A four-pole induction motor built into a milling spindle needs the iron core of its rotor, 300 a year. It is shrunk onto a 44.06 mm shaft seat, turns inside a stator of 66 mm bore, 110 mm long with 24 slots, and carries 22 copper bars of 7 x 3 mm with round ends, set upright with their centres at 28.55 mm radius, which run on through a ring at each end. It passes up to 12.4 Nm to the shaft, runs at up to 24,000 rpm, and loses about 0.04 mm of its shrink fit when hot at that speed.

Changing flux calls for thin sheet, so the core is a stack of stamped M270-35A laminations, interlocked, 110 mm long to match the stator. The outside is ground to 65.2 mm, which leaves an air gap of 0.4 mm.

The slots are 7.1 x 3.1 mm, so the bars slide in with 0.1 mm of play. They are set so that each bar already lies on its slot's outer end, and speed can't shift it and upset the balance. The slots stay closed: a bridge of 0.55 mm holds the bar in and is thin enough to leak little flux. It is 0.7 mm as stamped, before grinding.

The bore is 44 mm, for 0.06 mm of interference, of which 0.02 mm remains at top speed. That is enough: at a friction of 0.15, each 1 MPa of contact pressure carries 0.15 x pi x 44² x 110 / 2 = 50 Nm. No key is needed.

CAD program (build123d, mm):

```python
"""Rotor core."""

from build123d import *

ROTOR_SEAT = 44
CORE_L = 110
ROTOR_D = 65.2
BARS = 22
BAR = (7, 3)
BAR_R = 28.55
BAR_PLAY = 0.1


def spun(corners):
    with BuildPart() as part:
        with BuildSketch(Plane.XZ):
            Polygon(*corners, align=None)
        revolve(axis=Axis.Z)
    return part.part


def tube(outside, bore, start, end):
    return spun([(bore / 2, start), (outside / 2, start), (outside / 2, end), (bore / 2, end)])


BAR_SLOT, BAR_SLOT_R = (BAR[0] + BAR_PLAY, BAR[1] + BAR_PLAY), BAR_R - BAR_PLAY / 2  # the bars lie on the slots' outer ends, so speed can't move them


def cut_bar_slots(length):
    with BuildSketch(mode=Mode.PRIVATE) as slots:
        with PolarLocations(BAR_SLOT_R, BARS):
            SlotOverall(*BAR_SLOT)
    extrude(slots.sketch, amount=length, mode=Mode.SUBTRACT)


with BuildPart() as core:
    add(tube(ROTOR_D, ROTOR_SEAT, 0, CORE_L))
    cut_bar_slots(CORE_L)

result = core.part
```
